Two of these walls close the outside of a quadcopter's box-section frame, one per side, and are welded between plates 64 mm apart. Measured from the frame's centre at mid-height, the outer faces lie at x ±358 and y 177, and the walls meet at y 0. Each corner is cut off square to an arm that leaves at 54.5° to x; the arm's stub enters that face at (±317, 144) with a pilot of 49.95 mm diameter. Brackets for the folded arms, each steadying 6.3 kg, are screwed on with M5 at x −80 and 92, 18 mm above and below mid-height, in the same places on both sides of the frame. There is no reach behind the wall once the frame is welded. The frame is twisted at every yaw. 200 a year.

One strip from middle to middle keeps the welds between the two walls down to a pair of butt seams at y 0, away from the arms. It is 2 mm 5052, laser-cut and bent four times, by 54.5° and 35.5° at each cut-off corner, with 2 mm inside radius.

The stub's hole is 50.3 mm, so the pilot locates the stub for welding with 0.35 mm of play. That leaves only 6.9 mm of wall above and below, which is acceptable because the stub is also welded to both plates.

Nobody can hold a nut behind the finished wall and 2 mm is too thin to tap for M5, so the bracket holes are drilled 6.4 mm for clinch nuts. All holes are symmetrical about mid-height. Turned over, the same piece therefore fits the other side, and one blank serves all 200.

The model, in CadQuery:

```python
"""Outer wall."""

import math
import cadquery as cq

MOTOR_X, MOTOR_Y, ARM_ANGLE = 763, 769, 54.5
SHEET = 2
WALL_H = 64
BEND_R = 2
FRAME_X, FRAME_Y = 358, 177
CORNER_BACK = 768
WALL_SCREW_Z = 18  # above and below the arms' plane
BRACKET_X = {1: -80, -1: 92}
TUBE_D = 50
CLINCH = {4: (5.4, 7.9, 2), 5: (6.4, 8.7, 2), 6: (8.7, 11, 4)}  # shank, body, height


def sin(angle):
    return math.sin(math.radians(angle))


def cos(angle):
    return math.cos(math.radians(angle))


def corner_at_y(back, y):
    return MOTOR_X - (back - (MOTOR_Y - y) * sin(ARM_ANGLE)) / cos(ARM_ANGLE), y


def corner_at_x(back, x):
    return x, MOTOR_Y - (back - (MOTOR_X - x) * cos(ARM_ANGLE)) / sin(ARM_ANGLE)


def wall_block(inset, radius):
    """The solid within the wall's outer face, moved in by inset, with its bends rounded."""
    x, y, back = FRAME_X - inset, FRAME_Y - inset, CORNER_BACK + inset
    half = [(x, 0), corner_at_x(back, x), corner_at_y(back, y)]
    return (
        cq.Workplane("XY")
        .polyline(half + [(-px, py) for px, py in half[::-1]])
        .close()
        .extrude(WALL_H / 2, both=True)
        .edges("|Z and (not <Y)")
        .fillet(radius)
    )


def make_outer_wall():
    """One side of the frame; turned over, it is the other."""
    wall = wall_block(0, BEND_R + SHEET).cut(wall_block(SHEET, BEND_R))

    for i in (1, -1):
        face = cq.Plane(
            origin=(i * (MOTOR_X - CORNER_BACK * cos(ARM_ANGLE)), MOTOR_Y - CORNER_BACK * sin(ARM_ANGLE), 0),
            xDir=(0, 0, -1),
            normal=(i * cos(ARM_ANGLE), sin(ARM_ANGLE), 0),
        )
        wall = wall.cut(cq.Workplane(face).circle((TUBE_D + 0.3) / 2).extrude(-SHEET))

    screws = (
        cq.Workplane("XZ", origin=(0, FRAME_Y, 0))
        .pushPoints([(x, k * WALL_SCREW_Z) for x in BRACKET_X.values() for k in (1, -1)])
        .circle(CLINCH[5][0] / 2)
        .extrude(SHEET)
    )
    return wall.cut(screws)


result = make_outer_wall()
```
